A crane lifts a 5.5 t substation by rope loops that hang under four round pins on its base, and this part closes the free end of a pin so that the rope cannot slide off. The pin is 40 mm in diameter, its axis lies 63 mm above the ground and its flat end 57 mm outside the base; the rope is up to 20 mm thick, pulls with up to 24 kN and leans outward by 63 mm in 2457 mm to clear the roof, which pushes this part outward with about 0.6 kN. It stays outdoors for the station's life, must not stand out past the roof's edge, 100 mm outside the base, and 800 are needed a year.

The rope bears on the underside of the pin, so that is where the end stop has to reach furthest. I make the plate drop-shaped, point down: a 52 mm round end about the pin's axis, running into a tip 48 mm below it. A 20 mm rope occupies the space from 20 to 40 mm below the axis, so the tip still covers it by 8 mm and stays 15 mm off the ground. Above and beside the pin only a 6 mm ledge is left, enough for the weld.

It is laser cut from 8 mm S235, which welds readily to the pin and is painted with the base. The outward push of 620 N acts about 10 mm below the pin's edge, where the plate is 39 mm wide: 620 × 10 / (39 × 8² / 6) = 15 MPa, so mild steel is ample. At 65 mm from the base, its outer face stays well inside the roof's edge.

CAD program (build123d, mm):

```python
"""Pin plate. Drop-shaped; keeps a sling on its pin."""

from math import sqrt
from build123d import *

PIN_PLATE_D, PIN_PLATE_DROP, PIN_PLATE_T = 52, 48, 8

r, tip = PIN_PLATE_D / 2, 10
centres = PIN_PLATE_DROP - tip
u, v = sqrt(1 - ((r - tip) / centres) ** 2), (tip - r) / centres
with BuildPart() as p:
    with BuildSketch(Plane.XZ):
        Circle(r)
        with Locations((0, -centres)):
            Circle(tip)
        Polygon((r * u, r * v), (-r * u, r * v), (-tip * u, tip * v - centres), (tip * u, tip * v - centres), align=None)
    extrude(amount=PIN_PLATE_T)

result = p.part
```
